Datum: middle of the plate's top face; x along the valve, +y to the rear.
- Closes a valve drive from below and ties the feet of its two side frames, which have M5 threads at (±226, ±33.5) and end at x = ±239.5.
- An air connection block, x = ±32, y = -40 to -6, R5 corners, passes through. The frames shift about 0.4 mm along y when the valve is clamped, and the block must stay untouched.
- Four buffer holders at (±192, ±31), thread M14 x 1, catch the levers.
- Signal plug, M12 x 1, at (65, -31).
- Front and rear sheet panels lie at y = ±41, with M4 screws at x = ±83 and ±214.5, 4 mm below the datum.
- A moving crosspiece stops 2 mm above.
- Made: 60 a year.

The crosspiece stops just above, so everything must mount flush or from below. A flat plate of 6061-T6 does that, milled to 479 x 82 x 8. At 8 mm, an M4 thread in the edge keeps 2 mm of metal on each side, and the M14 and M12 threads are 8 mm long.

The air block must not take load from the frames, so the plate has an open notch in its front edge instead of a fitted hole. It leaves 1.5 mm on three sides, more than three times the 0.4 mm shift, and its inner corners are R6.5 to follow the block. Behind the notch 45.5 mm of plate still joins the two halves.

Four countersunk M5 screws hold it to the frames, with their heads level with the underside.

The model, in FreeCAD:

```python
"""Bottom plate. The origin is in the middle of its underside, 8 mm below the datum; z points up."""

import FreeCAD as App
import Part
from FreeCAD import Vector

UP = Vector(0, 0, 1)
SIDES = (-1, 1)
PITCH = {3: 0.5, 4: 0.7, 5: 0.8, 6: 1, 8: 1.25, 10: 1.5, 12: 1.75}
CORE = {3: 2.5, 4: 3.3, 5: 4.2, 6: 5, 8: 6.8, 10: 8.5}
CLEARANCE = {3: 3.4, 4: 4.5, 5: 5.5, 6: 6.6, 8: 9, 10: 11}
CSINK = 2.24  # ISO 10642 head, in diameters
POINT = 0.3  # a drill's point, in diameters
CORE_W = 82
LOWER_X = 239.5
BOTTOM_Z, BOTTOM_T = -259, 8
PANEL_INNER_X = 83
PANEL_FOOT_X = 214.5
PANEL_TAP = 7.5
PANEL_FOOT_SCREWS = [(s * x, BOTTOM_Z + BOTTOM_T / 2) for s in SIDES for x in (PANEL_INNER_X, PANEL_FOOT_X)]
FRAME_FOOT_X, FRAME_FOOT_Y = 226, 33.5
ROW_Y = -31
PLUG_X = 65
CUP_X = 192
PLUG_THREAD = 12
PLUG_PITCH = 1
CUP_THREAD = 14
CUPS = [(s * CUP_X, t * ROW_Y) for t in (1, -1) for s in SIDES]
BOTTOM_PORTS = [(x, y, CUP_THREAD, 1) for x, y in CUPS] + [(PLUG_X, ROW_Y, PLUG_THREAD, PLUG_PITCH)]  # x, y, thread, pitch
MANIFOLD_L = 64
MANIFOLD_Y = -40
MANIFOLD_W = 34
PORT_PLATE_R, PORT_PLATE_GAP = 5, 1.5
BOTTOM_SCREWS = [(s * FRAME_FOOT_X, t * FRAME_FOOT_Y) for s in SIDES for t in SIDES]


def tapped(place, way, m, depth):
    core, floor = CORE[m] / 2, depth + 2 * PITCH[m]
    return [
        Part.makeCylinder(m / 2, depth, place, way),
        Part.makeCylinder(core, floor - depth, place + way * depth, way),
        Part.makeCone(core, 0, POINT * CORE[m], place + way * floor, way),
    ]


def countersunk(place, way, m, depth):
    head, shank = CSINK * m / 2, CLEARANCE[m] / 2
    sink = head - shank
    return [
        Part.makeCone(head, shank, sink, place, way),
        Part.makeCylinder(shank, depth - sink, place + way * sink, way),
    ]


def bottom_blank():
    """Notched for the air connection block"""
    x, y = MANIFOLD_L / 2 + PORT_PLATE_GAP, MANIFOLD_Y + MANIFOLD_W + PORT_PLATE_GAP
    blank = Part.makeBox(2 * LOWER_X, CORE_W, BOTTOM_T, Vector(-LOWER_X, -CORE_W / 2, 0))
    notch = Part.makeBox(2 * x, y + CORE_W / 2, BOTTOM_T, Vector(-x, -CORE_W / 2, 0))
    corners = [
        e for e in notch.Edges
        if abs(e.CenterOfMass.y - y) < 0.01 and abs(e.CenterOfMass.z - BOTTOM_T / 2) < 0.01
    ]
    return blank.cut(notch.makeFillet(PORT_PLATE_R + PORT_PLATE_GAP, corners))


holes = []
for x, y in BOTTOM_SCREWS:
    holes += countersunk(Vector(x, y, 0), UP, 5, BOTTOM_T)
for x, y, d, _ in BOTTOM_PORTS:
    holes.append(Part.makeCylinder(d / 2, BOTTOM_T, Vector(x, y, 0), UP))
for s in SIDES:
    for x, z in PANEL_FOOT_SCREWS:
        holes += tapped(Vector(x, s * CORE_W / 2, z - BOTTOM_Z), Vector(0, -s, 0), 4, PANEL_TAP)

result = bottom_blank().cut(holes)
Part.show(result)
```
